The lower belt carriage of a bag clip closer rocks 3° either way about one of its two rods, and this piece joins rods and motor. In mm downstream and up from the rocking rod's axis: the second 16 mm rod is at (−74.6, −7.7), both held by M6 screws from behind; a 1.1 kg NEMA 23 motor (38.1 mm pilot, M5 on a 47.14 mm square) sits behind (−38.1, −11.7); a 5 mm stop dowel is pressed in at (−14.6, −25.7); and a 7 mm spring pushes up with 20 N at −70.6, its upper end 39.7 below the axis. A fixed plate lies below −47.7, with a tab from −4.6 to 6.4 that rises to −19.2; film passes above 20. Up to 56 N presses on the belts, 69 mm in front; 150 a year.

Rods and motor shaft must stand parallel, or the belts run off, so their seats are bored in one set-up in one 12 mm plate of 6061 aluminium. Each rod stands 3 mm deep in a 16.05 mm seat, which centres it. The 0.05 mm of play still lets it lean by about 1°, until its screw draws its end flat onto the seat's floor and so squares it. The plate is milled and anodised, with the seats left bare.

The rocking shapes the lower edge. It lies 42.7 mm under the axis, 5 mm above the fixed plate. At its upstream end, 80.6 mm from the axis, 3° lowers it by 4.2 mm, so it still swings clear. Downstream the outline steps up to 12.7 mm under the axis to pass over the tab, with 3 mm beside it where the swing takes 2.2 mm.

The spring's end sits in a pocket 7.5 mm wide and 3 mm deep in the lower edge, so it can't walk out. The dowel's hole is reamed to 4.98 mm for a press fit.

The part in CadQuery (millimetres):

```python
"""Lower mount.

x runs downstream and y up; the rocking rod's axis is at (-11.4, -30.3). z = 0 is the back face, where the motor sits.
DRIVE and RODS give their second figure as a depth below the origin.
"""

import cadquery as cq

CLEAR = {3: 3.4, 4: 4.5, 5: 5.5, 6: 6.6, 10: 11}
DOWEL_TIGHT = 4.98
PLATE = 12
FRONT_Y = 27
LOWER_Y = FRONT_Y + PLATE
MOTOR_PITCH = 47.14
PILOT = 38.1
BUSH_WALL = 1
DRIVE = (-49.5, 42)
RODS = [(-86, 38), (-11.4, 30.3)]
ROD_D = 16
ROD_SUNK = 3
ROD_BORE = ROD_D + 0.05
MOUNT_Y = 120
MOUNT_T = 14
RAIL_H = 28
SLIDE_Y = LOWER_Y + RAIL_H
LOWER_MOUNT_Y = SLIDE_Y + BUSH_WALL
LOWER_MOUNT_LOW = -73
ROCK_STOP = (-26, -56)
ROCK_SPRING_AT, ROCK_SEAT_D, ROCK_SEATS = (-82, SLIDE_Y + 6.5), 7.5, (19, 3)  # the depths of the spring's pockets in the fixed plate below and in this part
MOTOR_YS = {1: MOUNT_Y + MOUNT_T, -1: LOWER_MOUNT_Y + PLATE}


def motor_holes(centre):
    return [(centre[0] + a * MOTOR_PITCH / 2, centre[1] + b * MOTOR_PITCH / 2) for a in (-1, 1) for b in (-1, 1)]


def outline(t, *corners):
    """A plate of thickness t with corners (x, y) or (x, y, corner radius)."""
    plate = cq.Workplane("XY").polyline([c[:2] for c in corners]).close().extrude(t)
    for x, y, r in [c for c in corners if len(c) == 3]:
        plate = plate.edges(cq.selectors.NearestToPointSelector((x, y, t / 2))).fillet(r)
    return plate


def motor_seat(body, flip, t):
    centre = (DRIVE[0], flip * DRIVE[1])
    return (
        body.faces(">Z").workplane(origin=(0, 0, t))
        .pushPoints([centre]).hole(PILOT + 0.1)
        .pushPoints(motor_holes(centre)).hole(5)
        .pushPoints([(x, flip * h) for x, h in RODS]).cboreHole(CLEAR[6], ROD_BORE, ROD_SUNK)
    )


low = LOWER_MOUNT_LOW
mount = outline(PLATE, (-92, low, 5), (-19, low, 6), (-19, -43, 6), (0.5, -43, 8), (0.5, -20, 6), (-18, -12, 6), (-78, -12, 8), (-99, -29, 10), (-99, -46, 10))
mount = mount.faces(">Z").workplane(origin=(0, 0, PLATE)).pushPoints([ROCK_STOP]).hole(DOWEL_TIGHT)
mount = motor_seat(mount, -1, PLATE)

spring_seat = (
    cq.Workplane("XZ", origin=(ROCK_SPRING_AT[0], low, MOTOR_YS[-1] - ROCK_SPRING_AT[1]))
    .circle(ROCK_SEAT_D / 2)
    .extrude(-ROCK_SEATS[1])
)

result = mount.cut(spring_seat)
```
